Two tube ends with a metal gasket between them are drawn together by a pair of nuts; this is the internally threaded one. Datum: the back of the first tube end's collar, on which this nut pulls. Distances run towards the other nut.

- First collar: 12.65 mm across, from 0 to 1.5 mm; then a head of 11.4 mm. Behind the datum an 8.9 mm shank, with a 0.25 mm corner radius, runs back 4.05 mm to a tube that must stay uncovered.
- Gasket: 11.94 mm across, 0.71 mm thick, centred at 5.08 mm.
- Second collar: 12.65 mm across, from 8.66 to 10.16 mm. This nut must centre both collars.
- Other nut: stainless, 9/16-18 UNF-2A from 10.16 to 17.16 mm; its hexagon starts at 20.66 mm.
- Helium must reach the gasket's edge from two opposite sides.
- Turned by a 3/4 inch spanner, 18 N·m; pull 8 kN; -28 to 316 °C; about 20 openings without grease.
- Yearly need: 50,000.

One diameter, 12.9 mm, guides both collars with 0.125 mm to each side: the first in the smooth bore, the second on the crests of the thread. The thread runs 10 mm in from the mouth and stops in the smooth bore, 7.5 mm short of the seat.

The nut is turned from 3/4 inch hexagon bar in 316, with seat, bore and thread in one grip so that it pulls squarely. Stainless would gall on stainless without grease, so the inside is silver plated.

The flange is 3.1 mm thick, which leaves the tube uncovered. At 8 kN its shear is 8,000 / (π × 12.9 × 3.1) = 64 MPa. A 0.3 mm chamfer on the 9.15 mm hole clears the shank's corner radius.

Two 1.8 mm ports are drilled in opposite flats, 4.2 mm from the seat. They open into the gap round the head, show the gasket's edge, and stay 2.4 mm clear of the thread.

The model, in CadQuery:

```python
"""Female nut. z = 0 is its back; the brief's datum is the seat, at z = 3.1, and +z runs towards the other nut."""

from math import cos, radians, tan
import cadquery as cq

EDGE, ROOT_R = 0.2, 0.25  # edge break, radius in a shoulder
SEAT_EDGE = 0.3  # on the nuts' seats, clears the radius behind a tube end's collar
THREAD_D = 14.29
NUT_HOLE_D = 9.15  # in both nuts, clears the tube ends' shanks
FEMALE_AF, FEMALE_L = 19.05, 20.6
BOSS_D, BOSS_L, BOSS_EDGE = 18.4, 2.9, 0.3
BOSS_CONE, MOUTH_CONE = (BOSS_D, 30), (16, 20)  # ends of the hexagon: face diameter, angle
PORT_D, PORT_MOUTH_D, PORT_AT = 1.8, 2.4, 7.3
FLANGE_T, CHAMBER_D = 3.1, 12.9
FEMALE_THREAD_L, MOUTH_D = 10, 14.7


def corners(across_flats):
    """A hexagon's size across its corners."""
    return across_flats / cos(radians(30))


def drop(cone, d):
    """How far a hexagon's end cone lies behind the end face at diameter d."""
    face_d, angle = cone
    return (d - face_d) / 2 * tan(radians(angle))


def rim(part, d, z):
    """The circular edge of diameter d at height z."""
    return part.edges("%CIRCLE").filter(
        lambda e: abs(2 * e.radius() - d) < 0.01 and abs(e.Center().z - z) < 0.01
    )


def hexagon(across_flats, start, end, lower, upper):
    """A length of hexagon bar, each end turned to a cone: (diameter of the end face, angle from it)."""
    d = corners(across_flats) + 1
    turned = (
        cq.Workplane("XZ")
        .polyline([
            (0, start), (lower[0] / 2, start), (d / 2, start + drop(lower, d)),
            (d / 2, end - drop(upper, d)), (upper[0] / 2, end), (0, end),
        ])
        .close()
        .revolve(360, (0, 0, 0), (0, 1, 0))
    )
    return (
        cq.Workplane("XY", origin=(0, 0, start))
        .polygon(6, corners(across_flats))
        .extrude(end - start)
        .intersect(turned)
    )


nut = (
    cq.Workplane("XY")
    .circle(BOSS_D / 2)
    .extrude(BOSS_L)
    .union(hexagon(FEMALE_AF, BOSS_L, FEMALE_L, BOSS_CONE, MOUTH_CONE))
)
nut = nut.faces(">Z").workplane(origin=(0, 0, 0)).cskHole(THREAD_D, MOUTH_D, 90, FEMALE_THREAD_L)
# centres the first tube end's collar and the gasket
nut = nut.faces(">Z").workplane(origin=(0, 0, 0)).hole(CHAMBER_D, FEMALE_L - FLANGE_T)
nut = nut.faces(">Z").workplane(origin=(0, 0, 0)).hole(NUT_HOLE_D)

nut = rim(nut, BOSS_D, 0).chamfer(BOSS_EDGE)
nut = rim(nut, NUT_HOLE_D, 0).chamfer(EDGE)
nut = rim(nut, NUT_HOLE_D, FLANGE_T).chamfer(SEAT_EDGE)
nut = rim(nut, CHAMBER_D, FLANGE_T).fillet(ROOT_R)

for flat in (">Y", "<Y"):
    nut = (
        nut.faces(flat)
        .workplane(origin=(0, 0, PORT_AT))
        .cskHole(PORT_D, PORT_MOUTH_D, 90, FEMALE_AF / 2)
    )

result = nut
```
